The thumb of a prosthetic hand swings 90 degrees on this shaft, which also carries the drive to it. Heights start at the shaft's lower end:

- 0 to 7.2 mm: hub of the thumb's bracket, 4 mm bore, 1.5 mm cross pin at 4.7 mm;
- 7.3 to 19.55 mm: lower bronze bush, 4 mm bore;
- 19.6 to 27 mm: worm gear, 4 mm bore, 1.5 mm cross pin at 21.3 mm;
- 27.05 to 30.9 mm: upper bronze bush, 4 mm bore.

The gear's pin is driven in last, from the palm's front, with the thumb in a position that sets this pin 35 degrees clockwise from the hub's, seen from above. The shaft must not stand out above the upper bush. A grip puts 0.78 N m of torsion on it. With the thumb at its most upright, the push on the thumb's side that does so can lie 68 mm above the hub and only 29 mm out from the shaft's axis, and then also bends the shaft at the hub with 1.8 N m. Sweat reaches the lower end. 300 are needed a year.

All four neighbours have the same bore, so a plain pin without steps is enough and can be ground in one pass. It is 3.96 mm across, 0.04 mm under the bores, and 30.7 mm long. At 30.9 mm it would be flush with the upper bush only while the gear stands midway between the bushes: the gear can rise by 0.05 mm, and the shaft would then stand out by as much. The 0.2 mm taken off its upper end leaves it 0.15 mm below the bush's top even then. Chamfers of 0.3 mm lead it in.

In bending, 1.8 N m on the full section's 6.1 mm³ is 295 MPa. Across a 1.5 mm pin hole about 2.6 mm³ remain in the worst direction, which gives some 700 MPa if the whole moment arrives there. Hardened 420 stainless, which yields at about 1300 MPa, bears that and runs well in bronze. It resists sweat only moderately, and can pit where sweat stays in the hub's gap, so the shaft is passivated after grinding and greased when it is fitted.

The two holes are drilled at 4.7 and 21.3 mm, the upper one turned 35 degrees clockwise from the lower, seen from above, before hardening. Grinding follows hardening and removes any burr or distortion from the running surface; passivating comes last.

CAD program (CadQuery, mm):

```python
"""Swing shaft."""

import cadquery as cq

LEAD_IN = 0.3
SLIP = 0.04
PIN_D = 1.5
GEAR_W = 4
SWING_ANGLE = 35
HUB_Z = (33.5, 40.7)
HUB_PIN_Z = 38.2
SWING_Z = 58.5
SWING_SHAFT_D = 4
SWING_HUB_L = 3.4
SWING_HALF = 5.9
SWING_SHAFT_SINK = 0.2  # below the upper bush's top, as the gear can lift the shaft by 0.05

SWING_SHAFT_L = SWING_Z + SWING_HALF - SWING_SHAFT_SINK - HUB_Z[0]
SWING_SHAFT_PINS = [(HUB_PIN_Z - HUB_Z[0], 0), (SWING_Z - (GEAR_W + SWING_HUB_L) / 2 - HUB_Z[0], -SWING_ANGLE)]  # height and direction

part = (
    cq.Workplane("XY")
    .circle((SWING_SHAFT_D - SLIP) / 2)
    .extrude(SWING_SHAFT_L)
    .edges("%CIRCLE")
    .chamfer(LEAD_IN)
)
for z, angle in SWING_SHAFT_PINS:
    pin = (
        cq.Workplane("YZ")
        .circle(PIN_D / 2)
        .extrude(SWING_SHAFT_D, both=True)
        .rotate((0, 0, 0), (0, 0, 1), angle)
        .translate((0, 0, z))
    )
    part = part.cut(pin)

result = part
```
